Four upright end walls per cart, 12,000 a year, hold the top of two bag cabinets 720 mm above their floors; the same wall must serve at the hinge end and at the latch end of the doors, and carries up to about 510 N when someone leans on the handle. It has 50 mm of thickness and 525 mm of width, and meets sockets 52 x 47 mm and at least 37 mm deep at x = ±182 from its centre line, above and below, with a 4.8 mm cross screw 21 mm into each. The doors turn on 8 mm pins at x = ±252.5, 35 mm from the wall's outer face, the upper pin hanging by its 12 mm head; they lie against the wall's sides beyond x = ±242.5 but leave the corners free for 39 mm at top and bottom. At mid-height a 3 mm latch cam at x = ±235 to ±238 reaches 14 mm in from the cabinet side, and in each of the cart's two outermost walls two 340 x 236 mm infill panels with 22 mm corners sit centred 182 and 538 mm up, each held by four 24 mm wide snap tabs, one in the middle of each side, that hook 20 mm behind the wall's face.

The wall is a polypropylene moulding drawn square to its face: a 3 mm web, edges 50 mm deep, and ribs on the open back. The web resists sideways racking.

Weight passes through the end flanges. Two hollow tenons, 36 mm long, enter the sockets at each end. One has 0.15 mm of play a side, the other 1.2 mm, because 0.3% shrinkage scatter over their 364 mm pitch is 1.1 mm.

The sides stand at x = ±242.5 to give the doors room. Only the corners widen to 525 mm, as blocks 36 mm high with 8.3 mm pin holes. A 7 mm floor in each block carries the upper pin's head, with ribs behind.

The panels sit in 6 mm deep rebates with 0.5 mm round them. The side wall is 3 mm thick, so the cam passes 1.2 mm behind it; a chamfer on the wall's edge leads the cam in.

The part in CadQuery (millimetres):

```python
"""Cabinet frame."""

from math import cos, radians, tan
import cadquery as cq

WIDTH = 525
DECK = 75
FRAME_H = 720
FRAME_T = 50
HALF_H = (FRAME_H - DECK) / 2
WALL = 3
RIB = 2
DRAFT = 0.5
SLOPE = tan(radians(DRAFT))
SEAT_X = 131
TENON_X, TENON_W, TENON_L, TENON_IN = 182, 52, 36, 3.7
PLAY, FREE_PLAY = 0.15, 1.2  # one tenon of a pair locates, the other takes up the shrinkage
SCREW_AT = 21
PILOT = 3.9
BOSS = 9.5
BLOCK_W = 20
BLOCK_H = 36
PIVOT_IN = 35
PIVOT_D = 8
BLOCK_FLOOR = 7  # bears the door pin in a cabinet frame
UPRIGHT = WIDTH / 2 - BLOCK_W
PIVOT_HOLE = PIVOT_D + 0.3
GROOVE_X, GROOVE_W, GROOVE_DEPTH, GROOVE_END, GROOVE_RAMP, GROOVE_RIB = 212, 34, 12, 50, 50, 108
JOG_W, JOG_L = 19, 60
WINDOW_Z, HOLE_Z, HOLE_PITCH, SMALL_HOLE, FRAME_RIB_PITCH = 182, 102, 33, 4, 63
NOTCH_W, NOTCH_H, NOTCH_DEPTH = 48, 55, 10
PANEL_W = 340
PANEL_H = 236
PANEL_R = 22
PANEL_T = 6
LEDGE = 8
CATCH = 20
TAB_W = 24
CAM_REACH = 58
SIDES = (-1, 1)
FLUTES = [(s * GROOVE_X, 0) for s in SIDES]


def rect(w, l, r=0):
    sketch = cq.Sketch().rect(w, l)
    return sketch.vertices().fillet(r).reset() if r else sketch


def disc(d):
    return cq.Sketch().circle(d / 2)


def grid(x, y):
    return [(i * x, j * y) for i in SIDES for j in SIDES]


def spread(solid, at):
    """Copies of a solid at each place."""
    shape = solid.val()
    return cq.Workplane().pushPoints(at).eachpoint(lambda loc: shape.moved(loc))


def pad(sketch, z0, z1, at=((0, 0),), draft=DRAFT):
    """Extrudes a sketch from z0 to z1, narrowing by the draft, at each place."""
    solid = cq.Workplane().placeSketch(sketch).extrude(abs(z1 - z0), taper=draft)
    if z1 < z0:
        solid = solid.mirror("XY")
    return spread(solid.translate((0, 0, z0)), at)


def bore(d, depth, at):
    return pad(disc(d), 0, -depth, at, 0)


def tenon_plan(half, y0, y1, r):
    """A tenon's plan from y0 to y1, narrowing by the draft, with rounded tip corners."""
    x0, x1 = half - y0 * SLOPE, half - y1 * SLOPE
    wire = cq.Wire.makePolygon([cq.Vector(x0, y0), cq.Vector(x1, y1), cq.Vector(-x1, y1), cq.Vector(-x0, y0)], close=True)
    return cq.Sketch().face(wire).vertices(">Y").fillet(r).reset()


def plug(root, play):  # a hollow tenon with a screw boss, along y from root and open at its back
    half, top = TENON_W / 2 - play, FRAME_T - TENON_IN
    lead_in = (
        cq.Workplane("YZ")
        .polyline([(TENON_L + 1, top - 2), (TENON_L + 1, top + 1), (TENON_L - 8, top + 1)])
        .close()
        .extrude(TENON_W, both=True)
    )
    hollow = tenon_plan(half - WALL / cos(radians(DRAFT)), root + WALL, TENON_L - WALL, 4 - WALL)
    body = (
        pad(tenon_plan(half, root, TENON_L, 4), 0, top)
        .cut(lead_in)
        .cut(pad(hollow, 0, top - WALL))
        .union(pad(disc(BOSS), top - WALL, 0, [(0, SCREW_AT)]))
        .union(pad(rect(RIB, TENON_L - root - WALL), top - WALL, 1, [(0, (TENON_L + root) / 2)]))
    )
    for mouth in (0, top):
        body = body.cut(pad(disc(PILOT), mouth, top / 2, [(0, SCREW_AT)]))
    return body


def window(grow):
    return rect(PANEL_W + 2 * grow, PANEL_H + 2 * grow, PANEL_R + grow)


def groove(height, t):
    """The flute of an upright, t inside the frame's face; it runs out at both ends."""
    length = height - 2 * GROOVE_END
    return (
        cq.Workplane("XY", origin=(0, 0, FRAME_T - t))
        .rect(GROOVE_W + 2 * t, length + t)
        .workplane(offset=-GROOVE_DEPTH)
        .rect(GROOVE_W + 2 * t - 2, length + t - 2 * GROOVE_RAMP)
        .loft(ruled=True)
    )


def block_cores(height):
    """The blocks' hollows and their two pivot holes."""
    floor = BLOCK_FLOOR if height == FRAME_H else WALL + 1
    hollow_x = UPRIGHT + (BLOCK_W - WALL) / 2 - 0.2
    cores = pad(rect(BLOCK_W - WALL - 0.2, FRAME_T - 2 * WALL, 1), 0, floor - BLOCK_H, [(s * hollow_x, 0) for s in SIDES])
    cores = cores.add(bore(PIVOT_HOLE, BLOCK_H + 1, grid(UPRIGHT + BLOCK_W / 2, PIVOT_IN - FRAME_T / 2)))
    cores = cores.rotate((0, 0, 0), (1, 0, 0), -90).translate((0, height / 2, FRAME_T / 2))
    return cores.add(cores.rotate((0, 0, 0), (0, 0, 1), 180))


def frame(height, windows, holes):
    """A cross frame lying face up: y is its height, about its middle."""
    web = FRAME_T - WALL
    bosses = [(x, holes + i * HOLE_PITCH) for x, _ in FLUTES for i in (0, 1)]
    ribs = [((i - 2.5) * FRAME_RIB_PITCH, 0) for i in range(6)]
    body = (
        cq.Workplane()
        .rect(2 * UPRIGHT, height + 2)
        .extrude(FRAME_T, taper=DRAFT)
        .faces(">Z")
        .edges("|Y")
        .fillet(WALL)
        .union(pad(rect(2 * BLOCK_W, BLOCK_H + 4, 2), 0, FRAME_T, grid(UPRIGHT, (height - BLOCK_H) / 2 + 2)))
        .intersect(cq.Workplane().box(WIDTH + 2, height, 3 * FRAME_T))
        .cut(pad(rect(2 * (UPRIGHT - WALL), height - 2 * WALL, 2), 0, web))
        .union(pad(window(0.5 + WALL), web, FRAME_T - CATCH, windows))
        .cut(pad(window(0.5), FRAME_T - CATCH, web - PANEL_T, windows))
        .union(pad(window(WALL - LEDGE), web - PANEL_T, 0, windows))
        .union(pad(rect(RIB, height - WALL), web, 1, ribs))
        .union(pad(rect(RIB, GROOVE_END), web, 1, grid(TENON_X + (TENON_W - WALL) / 2, (height - GROOVE_END - WALL) / 2)))
        .union(spread(groove(height, WALL), FLUTES))
        .cut(spread(groove(height, 0), FLUTES))
        .union(pad(disc(BOSS), web - GROOVE_DEPTH, web - GROOVE_DEPTH - 6, bosses))
        .cut(bore(SMALL_HOLE, FRAME_T, [(x, y, FRAME_T) for x, y in bosses]))
        .cut(pad(window(0.5), FRAME_T, FRAME_T - PANEL_T, windows))
        .cut(pad(window(-LEDGE), FRAME_T - PANEL_T, 0, windows))
    )

    tabs_y = [(x, y + s * (PANEL_H / 2 - 2.2)) for x, y in windows for s in SIDES]
    tabs_x = [(x + s * (PANEL_W / 2 - 2.2), y) for x, y in windows for s in SIDES]
    body = body.cut(pad(rect(TAB_W + 4, 5), FRAME_T - PANEL_T, web - PANEL_T, tabs_y, 0))
    body = body.cut(pad(rect(5, TAB_W + 4), FRAME_T - PANEL_T, web - PANEL_T, tabs_x, 0))

    for s in SIDES:
        tenon = plug(0.5 - WALL, PLAY if s > 0 else FREE_PLAY).translate((s * TENON_X, height / 2, 0))
        body = body.union(tenon).union(tenon.mirror("XZ"))
    return body.cut(block_cores(height))


CABINET_WINDOWS = [(0, s * (FRAME_H / 2 - WINDOW_Z)) for s in SIDES]
JOGS = [(s * (UPRIGHT - WALL - (JOG_W + 1) / 2), 0) for s in SIDES]

web, foot = FRAME_T - WALL, -FRAME_H / 2

# ribs behind the pivot blocks
block_ribs = pad(
    rect(UPRIGHT - TENON_X - TENON_W / 2, WALL),
    web,
    1,
    grid((UPRIGHT + TENON_X + (TENON_W - 2 * WALL) / 2) / 2, -foot - BLOCK_H + BLOCK_FLOOR / 2 + 1),
)

# for the latch's cam
lead_in = (
    cq.Workplane("XZ")
    .polyline([(UPRIGHT - 1, -1), (UPRIGHT - WALL - 0.5, 6), (UPRIGHT - WALL - 0.5, -1)])
    .close()
    .extrude(CAM_REACH, both=True)
)

result = (
    frame(FRAME_H, CABINET_WINDOWS, HALF_H + DECK + HOLE_Z + foot)
    .union(pad(rect(JOG_W + WALL, JOG_L + 2 * WALL), web, web - GROOVE_DEPTH, JOGS, 3))
    .cut(spread(groove(FRAME_H, 0), FLUTES))
    .cut(pad(rect(JOG_W, JOG_L, 5), FRAME_T, FRAME_T - GROOVE_DEPTH, JOGS, 3))
    .union(pad(rect(GROOVE_W + 2, WALL), FRAME_T - GROOVE_DEPTH, FRAME_T - 1, [(s * GROOVE_X, GROOVE_RIB) for s in SIDES]))
    .union(pad(rect(NOTCH_W + 2 * WALL, NOTCH_H + WALL - 1), web, web - NOTCH_DEPTH, [(s * SEAT_X, foot + (NOTCH_H + WALL + 1) / 2) for s in SIDES]))
    .cut(pad(rect(NOTCH_W, 2 * NOTCH_H, 1), FRAME_T, FRAME_T - NOTCH_DEPTH, [(s * SEAT_X, foot) for s in SIDES]))
    .union(block_ribs)
    .cut(lead_in)
    .cut(lead_in.rotate((0, 0, 0), (0, 0, 1), 180))
    .cut(bore(SMALL_HOLE, WALL, [(s * (GROOVE_X + 1), foot + BLOCK_H, FRAME_T) for s in SIDES]))
)
```
